A log crane's telescopic extension slides out of its jib at up to 400 mm/s, and needs a bearing surface above and below at the jib's mouth. The gap between the jib's inner wall and the extension is 9 mm; a 2 mm shim lies against the wall. The extension's face is flat over 56 mm of its width. Two M8 bolts, 32 mm apart along the slide, end 5.4 mm inside the wall and may locate the part. With the rated load at full reach it is pressed with 13 kN. Mud and rain get in, and grease cannot be relied on. 240 a year.

Running dry on painted steel calls for a plastic; PA6 slides without grease and is cheap to replace. The pad is milled from sheet, as its plain shape needs no mould.

It is 54 mm wide, which keeps it on the extension's flat, and 50 mm long. Less the holes, that leaves about 2,580 mm², so 13 kN presses with 5 MPa. The thickness is 6.65 mm: the 9 mm gap less the shim and 0.35 mm of play. Rolled tubes can be off their size by more than that play, about 0.7 mm a side on the jib alone, so the shim is chosen to suit them at assembly; thicker ones take up wear later.

Two 8.2 mm holes drop over the bolts' ends, which peg the pad against being dragged along. With the 2 mm shim the bolts go only 3.4 mm into it, so about 3.2 mm can wear away before steel would meet steel; a shim 0.7 mm thinner, for a tight jib, leaves only about 2.5 mm. The corners have a 4 mm radius.

The model, in FreeCAD:

```python
"""Front pad."""

import FreeCAD as App
import Part
from FreeCAD import Vector

M8 = 8
PAD_L = 50
JIB_H = 150
JIB_WALL = 6
SLIDE_H = 120
PAD_PLAY = 0.35
PAD_SCREWS = 32
THICK_PAD = (JIB_H - SLIDE_H) / 2 - JIB_WALL - PAD_PLAY
SHIM_T = 2

t = THICK_PAD - SHIM_T


def holes(shape, d, *points):
    """Through holes along Z."""
    return shape.cut([Part.makeCylinder(d / 2, t + 2, Vector(x, y, -1)) for x, y in points])


p = Part.makeBox(PAD_L, 54, t, Vector(-PAD_L / 2, -27, 0))
p = p.makeFillet(4, [e for e in p.Edges if e.BoundBox.ZLength > t / 2])
p = holes(p, M8 + 0.2, (PAD_SCREWS / 2, 0), (-PAD_SCREWS / 2, 0))

result = p
Part.show(result)
```
